- Two of these reach forward from a hand-held spot welder, one above the other, and carry the electrodes.
- Datum: the electrode's axis, square to the arm.
- The holder's round socket is 20 mm in bore and 28.5 mm deep. Its mouth is 83 mm behind the datum. A screw draws it shut, and the arm must slide and turn in it for lining up.
- The electrode has an M8 stem and a 16 mm shoulder that seats square to its axis. On one of the two arms, a lock nut 18 mm across flats sits there instead.
- Load: 1,300 N along the electrode, away from the sheets.
- Current: up to 7,000 A for about a second, from a source of only 2 V, so every tenth of a volt counts.
- Spatter, heat and knocks.
- 6,000 a year.

With a 2 V source the arm must be copper. Its 83 free millimetres drop about 0.03 V at 7,000 A; brass would lose about four times as much.

Bending is greatest at the socket's mouth: 1,300 N × 83 mm / 785 mm³ = 137 MPa. Soft copper would bend, so I take hard drawn bar. It comes in 20 mm and fits the socket without turning its outside.

The arm is 125 mm long: 14 mm ahead of the electrode's axis, and 28 mm inside the socket. A flat is milled 6 mm above the centre line. At that height it is 16 mm wide, the same as the electrode's shoulder. It runs 12 mm behind the axis, so the lock nut's corners, at 10.4 mm, can turn.

The M8 thread goes right through and has 16 mm of copper, two diameters. Both ends are faced and chamfered by 0.8 mm. The same piece serves above and below.

CAD program (CadQuery, mm):

```python
"""Arm. Along x from the electrode's axis, with the flat upward."""

import cadquery as cq

ARM_D, ARM_L, ARM_NOSE, ARM_FLAT, FLAT_END = 20, 125, 14, 6, 12
STEM_D = 8


arm = (
    cq.Workplane("YZ", origin=(-ARM_NOSE, 0, 0))
    .circle(ARM_D / 2)
    .extrude(ARM_L)
    .edges("%CIRCLE")
    .chamfer(0.8)
)
flat = cq.Workplane("XY", origin=(-ARM_NOSE, 0, ARM_FLAT)).box(
    ARM_NOSE + FLAT_END, ARM_D, 5, centered=(False, True, False)
)
stem_hole = cq.Workplane("XY").circle(STEM_D / 2).extrude(ARM_D, both=True)

result = arm.cut(flat).cut(stem_hole)
```
